- What the fingers hold when turning a coffee grinder's crank. It must spin freely, so that the grip never slides in the hand.
- Datum: the upper face of the crank arm, whose end is a 12 mm disc.
- A fixed steel pin stands on that face: 5.8 mm across up to 22.4 mm, then a head, 8.5 mm across, up to 24 mm. The head keeps the knob on and should not touch the hand.
- Push: 19 N sideways in normal use, 38 N in a jam; a hand may also lean down with 38 N.
- Room: 29 mm out from the pin's axis, 50 mm above the arm.
- Wet or oily hands; washed by hand.
- Quantity: 100,000 a year.

Injection moulded polypropylene suits a light, washable grip that turns on a steel pin.

The shape is a mushroom, 28 mm across and 27.5 mm tall, widest at 19 mm height, where the fingers rest. A solid head would be thick and sink as it cools. The head is therefore hollow from below, around a neck 12 mm across that stands on the arm's end.

The bore is 6.0 mm at its middle, 0.2 mm over the pin, and drafted to 6.2 mm at both ends so that the cores draw out. In a jam it bears 38 / (5.8 x 22) = 0.3 MPa on average.

The bore ends at 22 mm, which leaves 0.4 mm of end play under the pin's head. A well, 9.1 mm across, takes the head and leaves it 3.5 mm below the knob's top, away from the palm. The mould parts at the widest line.

The model, in CadQuery:

```python
"""Knob. A mushroom, hollow under its head, with a well for the pin's head."""

from math import radians, tan
import cadquery as cq

TAPER = 0.6
DRAFT = tan(radians(TAPER))
KNOB_R, KNOB_H, KNOB_WAIST, SKIRT_R, SKIRT_Z, NECK_R = 14, 27.5, 19, 12.3, 13.2, 6.1
KNOB_BORE, KNOB_SEAT, KNOB_HOLLOW = 6, 22, 24
PIN_HEAD_R = 4.25

bore, mouth, well = KNOB_BORE / 2, (KNOB_BORE + KNOB_SEAT * DRAFT) / 2, PIN_HEAD_R + 0.3
knob = (
    cq.Workplane("XZ")
    .moveTo(SKIRT_R, SKIRT_Z)
    # skirt
    .spline([(KNOB_R, KNOB_WAIST)], tangents=[(0.7, 1), (0.02, 1)], includeCurrent=True)
    # crown
    .spline([(well + 1, KNOB_H)], tangents=[(-0.02, 1), (-1, 0.08)], includeCurrent=True)
    # well, bore and neck
    .lineTo(well + 0.2, KNOB_H - 0.6)
    .lineTo(well, KNOB_SEAT)
    .lineTo(mouth, KNOB_SEAT)
    .lineTo(bore, KNOB_SEAT / 2)
    .lineTo(mouth, 0)
    .lineTo(NECK_R - 0.2, 0)
    .lineTo(NECK_R + 0.2, KNOB_HOLLOW)
    # hollow
    .spline([(SKIRT_R - 1.2, SKIRT_Z)], tangents=[(1, 0), (0.03, -1)], includeCurrent=True)
    .close()
    .revolve(360, (0, 0), (0, 1))
)

result = knob
```
